- Closes the left end of a mower's electrical box and carries the hand throttle.
- Datum: floor, and the plane midway between the track's end wheels; sizes are rearward and upward.
- Box shell: a folded sheet, 1.52 mm thick. Front wall's outer face at 360 mm, floor from 246 mm up, roof's top at 483 mm. The floor ends at 470 mm and the roof at 480 mm.
- Removable lid at the rear: outer face at 473.5 mm, with a gasket just inside it.
- Frame plate: lies against this part's outer face, up to 258 mm high.
- Throttle unit: flat back 66 mm across, centred at (402, 450), with two M5 threads 36 mm apart, level. A hand pulls its lever with about 50 N.
- Rain and spray outside, electronics inside.
- 500 a year.

Rain decides the outline. The plate covers the shell's full section, 237 mm high, and runs back to 480 mm like the roof. That is 6.5 mm past the closed lid, so water running down the side does not meet the edge of the gasket.

It is a flat laser-cut blank of S235, 120 x 237 mm. At 1.52 mm it matches the shell, so both sides of the weld heat alike. The corners have a 3.5 mm radius, which follows the outside of the shell's bends.

Two 5.5 mm holes, at 384 and 420 mm and 450 mm up, take M5 screws from inside into the throttle's back. The lever's hand load is small and passes into the plate close under the welded roof, so no stiffening is added. The outer edges stand free beside the lid where hands reach, and are broken by 0.3 mm.

The model, in FreeCAD:

```python
"""Throttle end."""

import FreeCAD as App
import Part
from FreeCAD import Vector

THIN = 1.52
THIN_R = 2
CLEAR = {3: 3.4, 4: 4.5, 5: 5.5, 6: 6.6, 8: 9, 10: 11, 12: 13}  # holes for screws
EDGE_BREAK = 0.3  # on cut edges that a hand meets, of pieces too large to tumble; screw holes stay square
FRAME_REAR = 360
BOX_D = 120
BOX_LOW = 246
BOX_TOP = 483
THROTTLE_AT, THROTTLE_SCREWS = (402, 450), 36


def rims(sheet):
    """The edges in which the two sides of a sheet meet its outline."""
    return [e for e in sheet.Edges if e.BoundBox.ZLength < THIN / 2]


def spread(at, pitch):
    return [(at[0] + s * pitch / 2, at[1]) for s in (1, -1)]


holes = [(at, CLEAR[5]) for at in spread(THROTTLE_AT, THROTTLE_SCREWS)]

plate = Part.makeBox(BOX_D, BOX_TOP - BOX_LOW, THIN, Vector(FRAME_REAR, BOX_LOW, 0))
corners = [e for e in plate.Edges if e.BoundBox.ZLength > THIN / 2]
plate = plate.makeFillet(THIN + THIN_R, corners)
plate = plate.makeChamfer(EDGE_BREAK, rims(plate))

for (x, y), d in holes:
    plate = plate.cut(Part.makeCylinder(d / 2, THIN + 2, Vector(x, y, -1)))

result = plate
Part.show(result)
```
